Six of these go into each robot, 1,800 a year, and they work in facing pairs to grip a round cable bundle without harming it. The bundle is 24.3 mm across: twelve lines of 6 mm, nine round three. The two flat holders that back a pair stand 32 mm apart, are at least 8 mm long along the bundle, and leave 32.5 mm between the posts at their sides. Each pad is glued to its holder. Only the pads keep the holders apart: the screws can draw them up to 2 mm closer, to clamp a bundle again that has settled. The bundle is twisted by up to 135° either way beyond the clamp and must not turn or creep in it, which takes about 40 N on each outer line. The place is dry and indoors.

Grip has to come from the pad's own squeeze, so the hole that a pair forms must be smaller than the bundle. Each pad has a half-round groove of 23 mm diameter. Against 24.3 mm, the outer lines dent the rubber by about 0.65 mm, which I estimate gives the 40 N; this is to be tested.

The material is solid NBR. It grips the lines' jackets and has no sharp edge to cut them.

Each pad is 16 mm high, half the distance between the holders, and 32 mm wide, so it drops between the posts. Beneath the groove 4.5 mm of rubber remains, and the same at each side.

The outline is constant through the thickness, so the pad is cut from 10 mm sheet by water jet. A laser would char rubber this thick and leave soot on the groove, which has to grip, and on the back, which is glued. On the shortest holder it stands out by 1 mm at each end.

The part in CadQuery (millimetres):

```python
"""Clamp pad."""

import cadquery as cq

CLAMP_PAD = (32, 16)
PAD_LONG = 10
PAD_GROOVE = 23

wide, high = CLAMP_PAD
groove = cq.Workplane("XY").center(0, high).circle(PAD_GROOVE / 2).extrude(PAD_LONG)
clamp_pad = (
    cq.Workplane("XY")
    .box(wide, high, PAD_LONG, centered=(True, False, False))
    .edges("|Z")
    .fillet(1)
    .cut(groove)
)

result = clamp_pad
```
